In the tail of a robot fish, a servo's shaft turns the next servo box through an arm on top; that arm is your part. Its datum is the shaft's axis, with x toward the tail.

The shaft ends in a 5.97 mm square, 2.9 mm high above its shoulder, and an M3 screw with a 9 mm washer holds the arm down. The box's lid offers a flat pad level with that shoulder, with an M3 thread at (25, 0) and seats for 4 mm dowels, 5.5 mm deep: a round hole at (21.5, -5), and at (21.5, 5) a slot that is 0.3 mm longer along y, so that the dowels' distance may stray a little. The dowels are 8 mm long and should stay with the arm when it is lifted off.

The servo stalls at 3.0 N m, in both directions. When the fish is lifted by its tail, the shaft's bearing also pulls or pushes the shaft along x with about 130 N, 8 mm below that shoulder. There must be no felt play, as the tail reverses four times a second. Pool water, 100 a year.

Play would hammer the joint at every reversal, so form carries the torque and the screws only hold the arm down. A broached 6 mm square fits the shaft with 0.03 mm. The two dowels are pressed into 3.98 mm holes and stand 5 mm proud for the lid. They are 10 mm apart, so 3.0 N m puts at most 300 N on each, or 300 / (4 × 3) = 25 MPa on the hole's wall.

The plate is 3 mm stainless, which just overtops the 2.9 mm square, so the washer clamps the arm and not the shaft. Round the square the eye has a radius of 7.5 mm; bending there is 3000 N mm / 105 mm³ = 29 MPa. The lengthwise 130 N acts 9.5 mm below the plate's middle and bends it across its thickness: 1235 N mm / 13.5 mm³ = 91 MPa, less than half of what 316 bears.

The outline simply wraps the eye and 4 mm of radius about each dowel and the 3.4 mm screw hole. It is laser-cut, then broached and reamed.

The model, in CadQuery:

```python
"""Short upper arm."""

import math
import cadquery as cq

J2_X = 466
J3_X = 504
SQUARE = 6
ARM_DOWEL = dict(tight=3.98)
ARM_T = 3
ARM_EYE_R = 7.5
ARM_RIM = 4
SMALL = dict(arm_x=J2_X - J3_X,
             pad_dowels=[(-16.5, 5), (-16.5, -5)], pad_screws=[(-13, 0)])
CLEARANCE = {2: 2.4, 2.5: 2.9, 3: 3.4, 4: 4.5}


def belt(circles):
    """The outline that wraps the circles (x, y, radius) above the x axis, from +x to -x, and their mirror images."""
    circles = [*circles, *((x, -y, r) for x, y, r in circles[::-1] if y)]
    runs = []
    for (x0, y0, r0), (x1, y1, r1) in zip(circles, circles[1:] + circles[:1]):
        turn = math.atan2(y1 - y0, x1 - x0) - math.acos((r0 - r1) / math.hypot(x1 - x0, y1 - y0))
        nx, ny = math.cos(turn), math.sin(turn)
        runs.append(((x0 + nx * r0, y0 + ny * r0), (x1 + nx * r1, y1 + ny * r1)))
    outline = cq.Workplane("XY").moveTo(*runs[0][0])
    for (_, end), (following, _) in zip(runs, runs[1:] + runs[:1]):
        outline = outline.lineTo(*end).tangentArcPoint(following, relative=False)
    return outline.close()


def from_joint_ahead(pod, places):
    return [(x - pod["arm_x"], y) for x, y in places]


pod = SMALL

screws, dowels = from_joint_ahead(pod, pod["pad_screws"]), from_joint_ahead(pod, pod["pad_dowels"])
end, shoulder = max(screws + dowels), max(screws + dowels, key=lambda p: p[1])
arm = (
    belt([(*end, ARM_RIM), (*shoulder, ARM_RIM), (0, 0, ARM_EYE_R)])
    .extrude(ARM_T)
    .pushPoints([(0, 0)]).rect(SQUARE, SQUARE).cutBlind(ARM_T)
    .pushPoints(screws).circle(CLEARANCE[3] / 2).cutBlind(ARM_T)
    .pushPoints(dowels).circle(ARM_DOWEL["tight"] / 2).cutBlind(ARM_T)
)

result = arm
```
